On a router's pinion shaft, two 6202 ball bearings sit in one housing. Their outer rings rest against shoulders 18 mm apart. The shaft's journal is plain, 15.01 mm in diameter, and an M5 end screw clamps a pulley, both inner rings and a shaft collar into one stack. Allow 6 kN of clamping force.

Something has to carry that force from one inner ring to the other without loading the balls. The inner rings' faces reach from 15 to 21.4 mm in diameter; the seals and outer rings beyond must not be touched. The housing's bore around the gap is 31 mm. The part turns with the shaft at up to 300 rpm and has to slide on by hand. Quantity: 450 a year.

Without a spacer, the end screw would draw the inner rings together while the housing's shoulders hold the outer rings apart, and the balls would be squeezed sideways. A plain sleeve prevents this.

Its length is the one size that matters: 18 mm, equal to the distance between the shoulders. It is drilled and parted from bright C45 bar, then faced to that length.

The outside is 20 mm, which stays 0.7 mm inside the edge of the inner ring's face all round and so clear of the seal. The bore is 15.2 mm. That gives about 0.2 mm of play on the journal, enough to slide on by hand, while most of the ring's face is still covered.

The section is π/4 × (20² − 15.2²) = 133 mm², so 6 kN gives 45 MPa. Steel at that stress shortens by only about 0.004 mm, and the bearings keep their spacing.

The part in FreeCAD (millimetres):

```python
"""Bearing spacer."""

import FreeCAD as App
import Part
from FreeCAD import Vector

HOUSING_TOP = 40
BEARING = (15, 35, 11)
SPACER = (20, 15.2)


def ring(outer, bore, length):
    body = Part.makeCylinder(outer / 2, length)
    return body.cut(Part.makeCylinder(bore / 2, length))


result = ring(*SPACER, HOUSING_TOP - 2 * BEARING[2])
Part.show(result)
```
